In each foot of a small walking robot a servo lies across the sole. Its front face is screwed down already; this part supports the rear face. It must fit left and right feet. Heights count from the floor, and x from the middle of the sole.

- The servo is 41 long, its underside at height 7.5. A round crown, 15 across, stands 3 out of the rear face at height 18, and x +10.5 or -10.5 according to the foot. A hump 11 wide runs from it toward the middle.
- Support pads in the sole end at height 3.5. M2 machine screws come up through them at x ±16, 10 behind the servo's face.
- The sole is 54 wide inside and ends 33 behind that face.
- A horn and yoke swing above height 10, from 1.8 behind the face.
- Load: the robot and what it carries, 14 N, on this heel alone.

4,000 are needed a year.

The servo needs something to rest on at the back, not more screws. An upright plate lies against its rear face and has a wide recess whose floor is at height 10.5, exactly under the crown. The recess is 36.2 mm wide and symmetric, so the crown fits at either end with 0.1 mm beside it. One part then serves both feet.

The horn leaves 1.8 mm behind the servo, so I use 1 mm sheet. A foot 45 mm wide turns back along the sole, 14 mm beyond the bend, and stays well below the yoke. If the sole gave no support near the bend, 14 N x 9.5 mm over a section of 45 x 1²/6 = 7.5 mm³ would make 18 MPa, which 5052-H32 carries easily.

The screws come from below, so the foot itself carries their threads. Two drawn collars add 0.8 mm to the sheet and give four and a half M2 threads. Collars, recess and bend all come from one die, which 4,000 a year can pay for.

The part in build123d (millimetres):

```python
"""Heel angle. Heights and x are as in the brief; y counts from the servo's middle, with its rear face at y = -16 and the heel toward -y."""

from build123d import *

ROLL_Z = 18  # ankle roll axis above the floor
SHEET = 1
BEND_R = 1
CORNER = 1.5
M2 = 2
COLLAR_H = 0.8  # drawn collar of a tapped hole: all that its metal gives, for four and a half threads
SERVO_L = 41
SERVO_H = 32
SERVO_NEAR = 10  # shaft from the end where the lead leaves
SERVO_MID = SERVO_L / 2 - SERVO_NEAR
FACE = SERVO_H / 2  # gear cover and bottom from the middle
CROWN_D = 15
HEEL_L = 14
SOLE_PAD = 3.5
SOLE_SCREWS = (16, 26)
FRAME_Y = FACE + SHEET  # outer face of the upright plate, from the servo's middle


def rounded(*points, r=CORNER):
    """A polygon with round corners; a third number on a point is its own radius."""
    with BuildSketch(mode=Mode.PRIVATE) as outline:
        with BuildLine():
            Polyline(*[p[:2] for p in points], close=True)
        make_face()
        for x, y, radius in ((*p, r)[:3] for p in points):
            if radius:
                fillet(outline.vertices().sort_by_distance((x, y, 0))[0], radius)
    face = outline.sketch.face()
    return face if face.normal_at().Z > 0 else -face


def twin(*points, r=CORNER):
    """The same, symmetric about its y axis."""
    return rounded(*points, *((-p[0], *p[1:]) for p in reversed(points) if p[0]), r=r)


def bend(root, width, angle=90):
    """The bend of a flange. root lies on the inside of the sheet: x along the bend, y toward the flange."""
    section = Face.make_rect(width, SHEET, Plane(root.origin - root.z_dir * SHEET / 2, root.x_dir, root.y_dir))
    return Solid.revolve(section, angle, Axis(root.origin + root.z_dir * BEND_R, root.x_dir))


def flange(root, angle=90):
    """The inside of the flange beyond that bend."""
    return Plane(root.location * Pos(0, 0, BEND_R) * Rot(angle, 0, 0) * Pos(0, 0, -BEND_R))


def tab(width, length):
    """A plain flange with round outer corners."""
    return twin((width / 2, 0, 0), (width / 2, length))


def collars(plane, points):
    """Drawn collars for M2 threads, on the inside of the sheet."""
    return [plane * Pos(*p) * Solid.make_cylinder((M2 + SHEET) / 2, COLLAR_H) for p in points]


def bores(plane, points, d, collar=COLLAR_H):
    """Holes through a sheet and its collars."""
    return [plane * Pos(*p, -SHEET) * Solid.make_cylinder(d / 2, SHEET + collar) for p in points]


ANGLE_ROOT = SOLE_PAD + SHEET + BEND_R  # height at which the bend ends and the plate stands upright
ANGLE_HOLES = [(x, SOLE_SCREWS[1] - FRAME_Y - BEND_R) for x in (-SOLE_SCREWS[0], SOLE_SCREWS[0])]
ANGLE_PLATE = Plane.XZ.offset(FRAME_Y)
ANGLE_BEND = Plane((0, -FRAME_Y, ANGLE_ROOT), (-1, 0, 0), (0, -1, 0))

half, ear, cradle = SERVO_L / 2 + 2, SERVO_MID + CROWN_D / 2 + 0.1, ROLL_Z - CROWN_D / 2
with BuildPart() as heel:
    extrude(ANGLE_PLATE * twin((half, ANGLE_ROOT, 0), (half, ROLL_Z + 4), (ear, ROLL_Z + 4), (ear, cradle, 5)), -SHEET)
    add(bend(ANGLE_BEND, 2 * half))
    extrude(flange(ANGLE_BEND) * tab(2 * half, HEEL_L), -SHEET)
    add(collars(flange(ANGLE_BEND), ANGLE_HOLES))
    add(bores(flange(ANGLE_BEND), ANGLE_HOLES, M2), mode=Mode.SUBTRACT)

result = heel.part
```
